- Passes the thumb's base movement to an angle sensor in a force feedback glove. It turns 33 degrees.
- Datum: the sensor axis, z, at mid-thickness; x toward the far pin, 24.7 mm away.
- A fixed lug holds the sensor: 4.9 mm thick, 7.1 mm radius round the axis, joined to the housing on the −x side. The link must straddle it.
- The sensor's pin is 3.95 mm with a flat 1.55 from centre. The flat faces +x and runs from z −4.5 to 0.8; above that the pin is round. It must turn with the link without play.
- At the far pin, 3.95 mm, a coupler 4.76 mm thick with a 4 mm end radius swings between the link's sides.
- Another fixed lug begins at z 4.75.
- A return spring pulls the far pin with up to 3.1 N, 11 mm to one side of mid-thickness. It pulls back toward the housing, at full travel 14 degrees off the link's length.
- Required: 200 a year.

With 3 N of spring force, stiffness matters more than strength. The pull acts 11 mm off centre, a moment of 3.1 x 11 = 34 N mm. As it runs only 14 degrees off the link's length, it mostly bends the link sideways, with 34 x cos 14° = 33 N mm, and twists it with 34 x sin 14° = 8 N mm. I print it in PA12 as one piece, forked at both ends and solid between.

The link is 9 mm thick, 0.25 mm clear of the second lug. Both forks are 5.4 mm wide, which leaves cheeks of 1.8 mm, 0.25 mm of room each side of the sensor lug and 0.32 mm beside the coupler.

At the sensor end the gap has a 7.4 mm radius and is open toward the housing. A bridge passes round the lug and joins the two cheeks there, so they turn together.

The sensor pin's eyes are finished after printing. One is broached to a D of 3.91 mm, the other reamed to 3.94, so the pin is tight in both and the reading has no play. The far eyes are reamed in line to 4 mm.

The model, in CadQuery:

```python
"""Forked link."""

import math
import cadquery as cq

PIN_D = 3.95
PIN_FLAT = 1.55  # from the sensor pin's centre to its flat
LEAD_IN = 0.3  # chamfer at the mouth of a bore
BORE_D = 4
NYLON_PRESS = 0.04  # of what is pressed into a link
FORK_LENGTH = 24.7
FORK_HALF = 4.5
FORK_GAP = 2.7
FORK_R = 4.5
FORK_BRIDGE = [(-1, -4), (-1, -8.6), (9.5, -8.6), (12.5, -4)]
SENSOR_LUG_R = 7.1


def flatted(diameter, flat):
    """A circle with a flat on +X, that far from its centre."""
    half = math.sqrt(diameter**2 / 4 - flat**2)
    return (
        cq.Workplane("XY")
        .moveTo(flat, -half)
        .lineTo(flat, half)
        .threePointArc((-diameter / 2, 0), (flat, -half))
        .close()
    )


FORK_KEY, FORK_EYE = (PIN_D - NYLON_PRESS, PIN_FLAT - NYLON_PRESS / 2), 3.94  # the sensor's pin is tight in both cheeks

body = (
    cq.Workplane("XY")
    .center(FORK_LENGTH / 2, 0)
    .slot2D(FORK_LENGTH + 2 * FORK_R, 2 * FORK_R)
    .extrude(FORK_HALF, both=True)
)
bridge = cq.Workplane("XY").polyline(FORK_BRIDGE).close().extrude(FORK_HALF, both=True)

sensor_gap = cq.Workplane("XY").circle(SENSOR_LUG_R + 0.3).extrude(FORK_GAP, both=True)
sensor_side = cq.Workplane("XY", origin=(-SENSOR_LUG_R, -SENSOR_LUG_R - 0.3, -FORK_GAP)).box(
    SENSOR_LUG_R, SENSOR_LUG_R + 0.3 + FORK_R, 2 * FORK_GAP, centered=False
)
end_gap = cq.Workplane("XY", origin=(FORK_LENGTH - 8, -FORK_R, -FORK_GAP)).box(
    8 + FORK_R, 2 * FORK_R, 2 * FORK_GAP, centered=False
)

result = (
    body.union(bridge)
    .cut(sensor_gap)
    .cut(sensor_side)
    .cut(end_gap)
    .cut(flatted(*FORK_KEY).extrude(-FORK_HALF))
    .cut(cq.Workplane("XY").circle(FORK_EYE / 2).extrude(FORK_HALF))
    .faces(">Z")
    .edges("%CIRCLE")
    .edges(cq.selectors.RadiusNthSelector(0))
    .chamfer(LEAD_IN)
    .cut(cq.Workplane("XY").center(FORK_LENGTH, 0).circle(BORE_D / 2).extrude(FORK_HALF, both=True))
)
```
